One threaded ring is to serve two places in a linear axis, so 6,000 a year. In the end cap it clamps the outer ring of a bearing, 22 outside; the seals and inner ring inside 18.6 mm must not be touched. In the driver it clamps a ball nut, 22 outside, whose face is recessed within 19 mm. A 12.5 mm spacer turns through it in one place and the 12 mm screw in the other.

Both holes are M26x1 in aluminium. Their 25 mm core hole goes 0.5 mm past the clamped face, but the tap stops 1 mm short of that face, and its lead leaves the next two to three turns shallow. In the cap there is 8.9 mm from the clamped face to the motor's recess. Thrust is 400 N either way and must never open the joint. Tightening torque is 15 N m, and in the driver the tool can only come from the end, down a 31 mm bore.

15 N m on an M26 thread gives about 15 / (0.2 × 0.026) = 2.9 kN, seven times the thrust, so the joint stays shut. Only about three turns of thread hold the ring, and the thrust reverses, so it goes in with thread locker in both places, lest it work loose.

The thread doesn't reach the clamped face, so the ring has a plain nose, 24.6 mm across and 3.7 mm long, that passes through the unthreaded part and the shallow turns. The male thread sits behind it, wholly in full thread. The ring is 8 mm long, 0.9 mm below the recess in the cap.

The bore is 13 mm: the 12.5 mm spacer turns in it with 0.25 mm all round, which also keeps dirt out. The clamping face is relieved 0.4 mm deep inside 18.6 mm, so it bears only on the bearing's outer ring.

Two 2 mm holes on a 19.5 mm circle take a pin wrench from the end. At 15 N m each pin pushes with 770 N on 2 x 2.5 mm, about 154 MPa, which steel stands easily. Free-cutting steel is turned with thread and bearing face in one chucking, so they run square, then blackened.

The part in CadQuery (millimetres):

```python
"""Lock ring. One clamps the fixed bearing's outer ring, one the ball nut."""

import math
import cadquery as cq

BREAK = 0.3  # chamfer on edges and at the mouths of holes
JIG_POINT = 118
RING_M = 26
RING_BORE = 13
RING_T, RING_NOSE_D, RING_NOSE_L = 8, 24.6, 3.7  # a plain nose reaches past the tap's lead, so that the ring's thread stays in full thread
RING_RELIEF_D, RING_RELIEF, RING_PCD, RING_PIN, RING_PIN_DEEP = 18.6, 0.4, 19.5, 2, 2.5  # clears the inner ring; holes for a pin wrench
RING_EDGE = 0.7


def drilled(d, depth, point):
    """The room of a hole that goes down from z = 0, with a drill's point of that angle."""
    tip = d / 2 / math.tan(math.radians(point / 2))
    return (
        cq.Workplane("XZ")
        .polyline([(0, 0), (d / 2, 0), (d / 2, -depth), (0, -depth - tip)])
        .close()
        .revolve(360, (0, 0), (0, 1))
    )


nose, thread = RING_NOSE_D / 2, RING_M / 2
ring = (
    cq.Workplane("XZ")
    .polyline([
        (0, 0), (nose - BREAK, 0), (nose, BREAK), (nose, RING_NOSE_L), (thread, RING_NOSE_L + RING_EDGE), (thread, RING_T - RING_EDGE),
        (thread - RING_EDGE, RING_T), (0, RING_T),
    ])
    .close()
    .revolve(360, (0, 0), (0, 1))
    .faces(">Z").workplane(origin=(0, 0, RING_T))
    .cskHole(RING_BORE, RING_BORE + 2 * BREAK, 90)
)
ring = ring.cut(cq.Workplane("XY").circle(RING_RELIEF_D / 2).extrude(RING_RELIEF))

pin_hole = drilled(RING_PIN, RING_PIN_DEEP, JIG_POINT)
for s in (-1, 1):
    ring = ring.cut(pin_hole.translate((s * RING_PCD / 2, 0, RING_T)))

result = ring
```
